This housing carries a swing lever in a cabinet door of 1.2 mm sheet with a 25 × 150 mm cut-out. Datum: the cut-out's centre on the front surface. The spindle's axis is 50 mm up. Its 21 mm flange seats 0.3 mm behind the surface, its 14 mm shank takes a 14 × 2 O-ring, and its shoulder is 18.9 mm back. There a washer carries a quarter-ring lug, 7.3 to 11 mm in radius and 5 mm high, which must stop after 90° under 10 N m. The lever, 21 × 136 mm, lies 2.5 to 10.5 mm in front of the surface. The lock is 48 mm down; its catch, 2.5 mm thick and reaching 12 mm sideways, sits 7.5 mm back and must hold the lever shut. It is screwed on from behind. A clamp pulls from behind at 30 mm up and 22 mm down. The lever's end takes 100 N. 10,000 a year.

One injection moulding in PA6-GF30 can hold the bearing, the stops and the catch's edge together, and glass-filled nylon is strong enough for the lug. That presses with 10 / 0.009 = 1.1 kN on about 15 mm², or 75 MPa.

The flange is 36 × 162 mm and stands 8 mm proud, covering the cut-out all round. The body behind it is 24.4 × 149.4 mm. The lever lies in a recess 22.2 mm wide at its floor, with a round well where its head turns.

Behind the well, a boss 18.5 mm long guides the shank in a 14.25 mm bore. The O-ring's groove is 17.2 mm across, a 20% squeeze. Half of the boss's end is cut back 5 mm, so the quarter-ring lug has 90° to turn.

The lock's pocket has a side window behind whose edge the catch hooks by about 2.5 mm, and a 10 mm hole for its screwdriver. Two 9 mm bosses take the clamp's screws. Pockets and grooves keep the flange's walls even.

The model, in CadQuery:

```python
"""Handle housing."""

import math

import cadquery as cq

SHEET = 1.2
DRAFT = 1
CAST_R = 0.4
SPINDLE_Y = 50
LOCK_Y = -48
HOUSING_W, HOUSING_L, HOUSING_H = 36, 162, 8
TOP_W, TOP_L, EDGE_H = 28, 130, 2.5
WELL_D, WELL_FLARE, RECESS_PLAY = 24, 8, 0.6
CUTOUT_W, CUTOUT_L, CUTOUT_PLAY = 25, 150, 0.6  # the trade's cut-out for swing handles
HOUSING_WALL, FLOOR_Z, END_CORE_W, END_CORE_L = 2.4, 1.5, 21.4, 23
GROOVE_X, GROOVE_W, GROOVE_L, GROOVE_H = 14.8, 1.8, 146, 3.4
BOSS_D, BOSS_L, BOSS_FOOT_H = 21.6, 18.5, 3
SEAL_GROOVE_D = 17.2
SEAL_GROOVE_H = 2.7
SEAL_LEAD = 0.5
POCKET_W, POCKET_UP, POCKET_DOWN = 19.2, 14.5, 6
POCKET_DEPTH, POCKET_DRAFT, ACCESS_D = 14.5, 3, 10
SCREW_BOSS_D, SCREW_BOSS_H, SCREW_PILOT_D = 9, 12.5, 3.4  # for tapping screws 4.2
LEVER_W = 21
LEVER_REACH = 115
FLANGE_D, FLANGE_T, FLANGE_Z = 21, 2.5, 2.2
SHANK_D = 14
SHANK_DRAFT = 0.5
SHANK_PLAY = 0.25
FLANGE_SEAT = FLANGE_Z - FLANGE_T
STOP_H = 5
BRACKET_Y = 4
BRACKET_SCREWS = 52
CATCH_W = 11
CATCH_Z = -7.5
CATCH_PLAY = 0.15


def both(value):
    return (-value, value)


def roots(part, z, reach):
    """The edges that a part has at height z, no further than reach from its middle line."""
    level = cq.selectors.BoxSelector(
        (-reach, -HOUSING_L, z - 0.1), (reach, HOUSING_L, z + 0.1), boundingbox=True
    )
    return part.edges(level).vals()


def rounded_rectangle(width, length, radius):
    return cq.Sketch().rect(width, length).vertices().fillet(radius)


def pocket_outline(wall):
    length = POCKET_UP + POCKET_DOWN + POCKET_W / 2 + 2 * wall
    return (
        cq.Sketch()
        .push([(0, LOCK_Y + POCKET_UP + wall - length / 2)])
        .rect(POCKET_W + 2 * wall, length)
        .reset()
        .vertices("<Y")
        .fillet(POCKET_W / 2 + wall - 0.5)
        .reset()
        .vertices(">Y")
        .fillet(1.5 + wall)
        .reset()
    )


def housing_wells():
    """The spindle's stepped bore and the lock pocket, both open to the front."""
    seat = cq.Workplane("XY", origin=(0, SPINDLE_Y, FLANGE_SEAT))
    wells = (
        cq.Workplane("XY", origin=(0, SPINDLE_Y, FLOOR_Z))
        .circle(FLANGE_D / 2 + SHANK_PLAY)
        .extrude(FLANGE_SEAT - FLOOR_Z)
    )
    groove = seat.circle(SEAL_GROOVE_D / 2).extrude(-SEAL_GROOVE_H)
    lead = (
        cq.Workplane("XY", origin=(0, SPINDLE_Y, FLANGE_SEAT))
        .circle(SEAL_GROOVE_D / 2 + SEAL_LEAD)
        .workplane(offset=-SEAL_LEAD)
        .circle(SEAL_GROOVE_D / 2)
        .loft()
    )
    bore = (
        cq.Workplane("XY", origin=(0, SPINDLE_Y, FLANGE_SEAT))
        .circle((SHANK_D + SHANK_PLAY) / 2)
        .extrude(STOP_H - BOSS_L - FLANGE_SEAT, taper=SHANK_DRAFT)
    )
    pocket = (
        cq.Workplane("XY", origin=(0, 0, FLOOR_Z))
        .placeSketch(pocket_outline(0))
        .extrude(-FLOOR_Z - POCKET_DEPTH, taper=POCKET_DRAFT)
    )
    return wells.union(groove).union(lead).union(bore).union(pocket)


def housing_flange():
    """What stands proud of the stile: a low edge, bevelled sides and sloping ends."""
    edge = (
        cq.Workplane("XY")
        .placeSketch(rounded_rectangle(HOUSING_W, HOUSING_L, 1.5))
        .extrude(EDGE_H, taper=DRAFT)
    )
    inset = EDGE_H * math.tan(math.radians(DRAFT))
    foot = rounded_rectangle(HOUSING_W - 2 * inset, HOUSING_L - 2 * inset, 1.5 - inset)
    top = rounded_rectangle(TOP_W, TOP_L, 1.5)
    bevel = (
        cq.Workplane("XY")
        .placeSketch(
            foot.moved(cq.Location(cq.Vector(0, 0, EDGE_H))),
            top.moved(cq.Location(cq.Vector(0, 0, HOUSING_H))),
        )
        .loft(ruled=True)
    )
    return edge.union(bevel)


def housing_coring():
    """A pocket above the well and a groove on each side keep the flange's walls even."""
    pocket = (
        cq.Sketch()
        .push([(0, SPINDLE_Y + END_CORE_L / 2)])
        .rect(END_CORE_W, END_CORE_L)
        .reset()
        .push([(0, SPINDLE_Y)])
        .circle(WELL_D / 2 + HOUSING_WALL, mode="s")
        .reset()
        .vertices()
        .fillet(1)
        .reset()
    )
    coring = (
        cq.Workplane("XY", origin=(0, 0, -SHEET))
        .placeSketch(pocket)
        .extrude(HOUSING_H, taper=DRAFT)
        .intersect(housing_flange().translate((0, 0, -HOUSING_WALL)))
    )
    grooves = (
        cq.Workplane("XY")
        .pushPoints([(x, 0) for x in both(GROOVE_X)])
        .slot2D(GROOVE_L, GROOVE_W, 90)
        .extrude(GROOVE_H, taper=2 * DRAFT)
    )
    return coring.union(grooves)


def bracket_screws():
    return [(0, BRACKET_Y + y) for y in both(BRACKET_SCREWS / 2)]


housing = housing_flange().union(
    cq.Workplane("XY")
    .placeSketch(rounded_rectangle(CUTOUT_W - CUTOUT_PLAY, CUTOUT_L - CUTOUT_PLAY, 1))
    .extrude(-SHEET)
)
housing = housing.union(
    cq.Workplane("XY")
    .pushPoints(bracket_screws())
    .circle(SCREW_BOSS_D / 2)
    .extrude(-SCREW_BOSS_H, taper=DRAFT)
)
housing = housing.newObject(roots(housing, -SHEET, SCREW_BOSS_D)).fillet(2 * CAST_R)
housing = housing.union(
    cq.Workplane("XY", origin=(0, SPINDLE_Y, 0)).circle(WELL_D / 2).extrude(-BOSS_FOOT_H)
)
housing = housing.union(
    cq.Workplane("XY", origin=(0, SPINDLE_Y, 0))
    .circle(BOSS_D / 2)
    .extrude(-BOSS_L, taper=DRAFT)
)
housing = housing.union(
    cq.Workplane("XY")
    .placeSketch(pocket_outline(HOUSING_WALL))
    .extrude(-POCKET_DEPTH - HOUSING_WALL, taper=POCKET_DRAFT)
)

# the lever's recess, with a round well in which its head turns
recess_w = LEVER_W + 2 * RECESS_PLAY
recess_top_w = recess_w + 2 * HOUSING_H * math.tan(math.radians(DRAFT))
housing = housing.cut(
    cq.Workplane("XY", origin=(0, SPINDLE_Y - LEVER_REACH / 2, FLOOR_Z))
    .slot2D(LEVER_REACH + recess_w, recess_w, 90)
    .workplane(offset=HOUSING_H)
    .slot2D(LEVER_REACH + recess_top_w, recess_top_w, 90)
    .loft(ruled=True)
)
housing = housing.cut(
    cq.Workplane("XY", origin=(0, SPINDLE_Y, FLOOR_Z))
    .circle(WELL_D / 2)
    .workplane(offset=HOUSING_H)
    .circle(WELL_D / 2 + HOUSING_H * math.tan(math.radians(WELL_FLARE)))
    .loft(ruled=True)
)
housing = housing.newObject(
    roots(housing, FLOOR_Z, HOUSING_W / 2) + roots(housing, -BOSS_FOOT_H, BOSS_D / 2)
).fillet(2 * CAST_R)
housing = housing.cut(housing_wells()).cut(housing_coring())
housing = housing.cut(
    cq.Workplane("XY", origin=(0, 0, -SCREW_BOSS_H))
    .pushPoints(bracket_screws())
    .circle(SCREW_PILOT_D / 2)
    .extrude(SCREW_BOSS_H - 0.2, taper=SHANK_DRAFT)
)

# the step in which the stop washer's lug runs, and the bore's end, drafted from behind
bore_r = (SHANK_D + SHANK_PLAY) / 2
housing = housing.cut(
    cq.Workplane("XY", origin=(0, SPINDLE_Y, -BOSS_L))
    .moveTo(-bore_r, 0)
    .threePointArc((0, -bore_r), (bore_r, 0))
    .lineTo(WELL_D / 2, 0)
    .lineTo(WELL_D / 2, WELL_D)
    .lineTo(-WELL_D / 2, WELL_D)
    .lineTo(-WELL_D / 2, 0)
    .close()
    .extrude(STOP_H, taper=DRAFT)
)

# the window behind whose edge the catch hooks, and the way in for the catch's screw
window_w, window_l = 3 * HOUSING_WALL, CATCH_W / 2 + POCKET_UP - 1
housing = housing.cut(
    cq.Workplane("XY", origin=(0, 0, -POCKET_DEPTH - HOUSING_WALL))
    .center(
        -POCKET_W / 2 + 1.5 - window_w / 2,
        LOCK_Y - CATCH_W / 2 - 1 + window_l / 2,
    )
    .rect(window_w, window_l)
    .extrude(POCKET_DEPTH + HOUSING_WALL + CATCH_Z + CATCH_PLAY, taper=POCKET_DRAFT)
)
housing = housing.cut(
    cq.Workplane("XY", origin=(0, LOCK_Y, 0))
    .circle(ACCESS_D / 2)
    .extrude(-POCKET_DEPTH - 2 * HOUSING_WALL)
)

result = housing
```
